This cover shields the valves, tank and servo drive behind a walking frame's left hip from rain; 60 are needed a year. From the hip axis, x outward, y back, z up, it goes on from below and screws to a plate at x = 27.5 with M4 threads at (y, z) = (146, 72), (158, 15) and (183, 69), meets a lid at z = 88 with M3 lugs at z = 81, at y = 136 inside and x = -30 behind, and takes a hood 59 mm wide at y = 122. A 32 mm thick link enters from inside at y = 211, z = 8 to 56; a tank reaches x = -46.2 behind y = 231.5, and its dome x = -66.5 from y = 238.5 to 288.5; the warm drive lies at y = 128 to 183, z = 14 to 69 and reaches x = -45.5; a water-repellent mesh, 54 mm square and 0.5 mm thick, is glued inside the cover over the drive's vents; a 10 mm harness enters at (-69, 268, 88). Valve pins end at y = 297, z = 20 and 42; a filter and a valve, with heads 17.5 and 16 mm across, face down at (x, y) = (20, 245.5) and (0, 188) from a block whose underside is at z = 8.

Bays, bosses and openings on five sides, and only 60 a year of this hand: a mould would not pay, so I print it in PA12 powder with 2.5 mm walls and paint it.

The cover comes up from below, so the opening for the link is a 34 mm notch that runs to the top edge. The inner wall stands at x = -49.5 and steps out to -70.5 only behind y = 231, where the tank needs it. Three pads bridge the gap to the plate, so the screws do not bend the wall.

Five slots beside the drive let its heat out, and the mesh glued behind them keeps the rain out. Holes in the floor, 19.5 and 18 mm, let the filter and the valve be unscrewed without taking the cover off. They do not drain it, for the valve block lies on the floor over both: through them and the 1 mm gaps beside the link alone, water beside the drive, round the tank and behind the block would hardly get out. So each of these three places has its own 8 mm drain hole in the floor, at (x, y) = (-37, 150), (-56, 265) and (5, 284). Two 6 mm holes in the rear wall admit a pin to the valves. The harness boss is split at the lid's seam, so the grommet is laid in and clamped, not threaded through.

The model, in CadQuery:

```python
"""Hip cover left."""

import math
import cadquery as cq

LINK_Y = 211
LINK_T = 32
CHEEK_GAP = 31
CHEEK_T = 12
CHEEK_OUT = CHEEK_GAP / 2 + CHEEK_T
SEAM_SCREW_Y, COVER_SCREW_Z = 183, 69  # the cover's screw below the seam; the lid has its own above it
COVER_SCREWS = [(146, 72), (158, 15), (SEAM_SCREW_Y, COVER_SCREW_Z)]
COVER_IN, COVER_OUT, COVER_FRONT, COVER_REAR, COVER_SEAM, COVER_TOP, COVER_WALL = 49.5, 32.5, 118, 300, 88, 122, 2.5
COVER_CORNER = (20, 32)  # the outer rear corner is cut off
COVER_KNUCKLES = (28, 65)
KNUCKLE = (8, 12)
LID_LUG_X, LID_LUG_Y, LID_LUG_Z = -30, 136, 81  # lugs of the lid at the rear and the inner wall
VENT_W = 4
LOUVRES = (48, 11, 5)
LOUVRES_AT = (156, 48)
BAY_IN, BAY_FRONT = 70.5, 231  # bay for the tank's dome, behind the hip link
HARNESS_D, HARNESS_Y, HARNESS_WAY, HARNESS_BOSS = 10, 268, -30, 12  # the harness enters in the seam of cover and lid
GROMMET_NECK, GROMMET_D, GROMMET_T, GROMMET_SQUEEZE = 14, 18, 2, 0.5  # the lid squeezes the grommet on to the harness
BLOCK_LOW = 8
HIP_VALVE_Z, KNEE_VALVE_Z, SHOCK_Y = 20, 42, 188
SHOCK_HEAD, FILTER_HEAD, OVERRIDE = (16, 3), (17.5, 3), (5, 1)  # diameter and height
FILTER_AT = (20, 245.5)
DRAIN_D, DRAINS = 8, [(-37, 150), (-56, 265), (5, 284)]  # beside the drive, under the tank's dome and behind the valve block, which covers the floor's other holes

CORNER_START = cq.Vector(COVER_OUT, COVER_REAR - COVER_CORNER[1], 0)
CORNER_ALONG = cq.Vector(-COVER_CORNER[0], COVER_CORNER[1], 0).normalized()
CORNER_OUT = CORNER_ALONG.cross(cq.Vector(0, 0, 1))
HARNESS_AT = cq.Vector(COVER_WALL / 2 - BAY_IN, HARNESS_Y, COVER_SEAM)
HARNESS_ALONG = cq.Vector(math.cos(math.radians(HARNESS_WAY)), math.sin(math.radians(HARNESS_WAY)), 0)
GROMMET_AT = HARNESS_AT - HARNESS_ALONG * HARNESS_BOSS


def cover_body(wall):
    """The outside of the left rear cover, or with wall the room in it; both run on past the seam."""
    low = BLOCK_LOW - COVER_WALL + wall
    left, right, front, rear = wall - COVER_IN, COVER_OUT - wall, COVER_FRONT + wall, COVER_REAR - wall
    start, way = CORNER_START - CORNER_OUT * wall, CORNER_ALONG
    corner = [(start + way * k).toTuple()[:2] for k in ((right - start.x) / way.x, (rear - start.y) / way.y)]
    body = (
        cq.Workplane("XY", origin=(0, 0, low))
        .polyline([(left, front), (right, front), *corner, (left, rear)])
        .close()
        .extrude(COVER_TOP - low)
    )
    body = body.edges("|Z").edges("not <Y").fillet(7 - wall)
    body = body.edges("|Z").edges("<Y").edges("<X").fillet(12 - wall)
    bay = (
        cq.Workplane("XY", origin=(0, 0, low))
        .polyline([(wall - BAY_IN, BAY_FRONT + wall), (0, BAY_FRONT + wall), (0, rear), (wall - BAY_IN, rear)])
        .close()
        .extrude(COVER_TOP - low)
        .edges("|Z").edges("<X").fillet(7 - wall)
    )
    return body.union(bay)


def cover_shell():
    harness = cq.Workplane(cq.Plane(origin=GROMMET_AT, xDir=(0, 0, 1), normal=HARNESS_ALONG))
    boss = harness.circle(GROMMET_D / 2 + 2).extrude(2 * HARNESS_BOSS)  # boss for the harness
    knuckles = (
        cq.Workplane("XZ", origin=(0, CORNER_START.y + 2, 0))
        .pushPoints([(COVER_OUT - 1, z) for z in COVER_KNUCKLES])
        .circle(KNUCKLE[0] / 2)
        .extrude(KNUCKLE[1])
    )
    hood = (  # the hood goes in here
        cq.Workplane("XY", origin=(0, COVER_FRONT, BLOCK_LOW))
        .box(2 * (COVER_OUT - COVER_WALL), 12, COVER_TOP, centered=(True, True, False))
    )
    shell = cover_body(0).union(boss).union(knuckles).cut(cover_body(COVER_WALL)).cut(hood)
    for start, d, depth in (
        (0, GROMMET_NECK - GROMMET_SQUEEZE, GROMMET_T),
        (GROMMET_T, GROMMET_D + 0.4, GROMMET_T + 0.4),
        (GROMMET_T, HARNESS_D + 1, HARNESS_BOSS + 8),
    ):
        shell = shell.cut(harness.workplane(offset=start).circle(d / 2).extrude(depth))
    above = cq.Workplane("XY", origin=(0, LINK_Y, COVER_SEAM)).box(300, 300, 100, centered=(True, True, False))
    return shell.cut(above)


def make_hip_cover_left():
    inside = COVER_OUT - COVER_WALL
    cheek = cq.Workplane("YZ", origin=(CHEEK_OUT, 0, 0))
    inner_wall = cq.Workplane("YZ", origin=(-COVER_IN, 0, 0))
    rear_wall = cq.Workplane("XZ", origin=(0, COVER_REAR, 0))
    floor = cq.Workplane("XY", origin=(0, 0, BLOCK_LOW))

    # pads that bear on the cheek
    cover = cover_shell().union(cheek.pushPoints(COVER_SCREWS).circle(5).extrude(inside - CHEEK_OUT + 1))
    # notch for the hip link
    cover = cover.cut(
        cq.Workplane("XY", origin=(-COVER_IN, LINK_Y, BLOCK_LOW))
        .box(4 * COVER_WALL, LINK_T + 2, COVER_TOP, centered=(True, True, False))
    )
    # louvres over the servo drive
    length, pitch, count = LOUVRES
    cover = cover.cut(
        inner_wall.center(*LOUVRES_AT).rarray(1, pitch, 1, count).slot2D(length, VENT_W).extrude(COVER_WALL)
    )

    cover = cover.cut(cheek.pushPoints(COVER_SCREWS).circle(4.5 / 2).extrude(COVER_OUT - CHEEK_OUT))
    # screws through the cover
    cover = cover.cut(inner_wall.pushPoints([(LID_LUG_Y, LID_LUG_Z)]).circle(3.4 / 2).extrude(COVER_WALL))
    cover = cover.cut(rear_wall.pushPoints([(LID_LUG_X, LID_LUG_Z)]).circle(3.4 / 2).extrude(COVER_WALL))
    # shock valve and filter come out here
    for at, head in (((0, SHOCK_Y), SHOCK_HEAD), (FILTER_AT, FILTER_HEAD)):
        cover = cover.cut(floor.pushPoints([at]).circle((head[0] + 2) / 2).extrude(-COVER_WALL))
    cover = cover.cut(floor.pushPoints(DRAINS).circle(DRAIN_D / 2).extrude(-COVER_WALL))
    # a pin reaches the valves' manual overrides
    return cover.cut(
        rear_wall.pushPoints([(0, HIP_VALVE_Z), (0, KNEE_VALVE_Z)])
        .circle((OVERRIDE[0] + 1) / 2)
        .extrude(COVER_WALL)
    )


result = make_hip_cover_left()
```
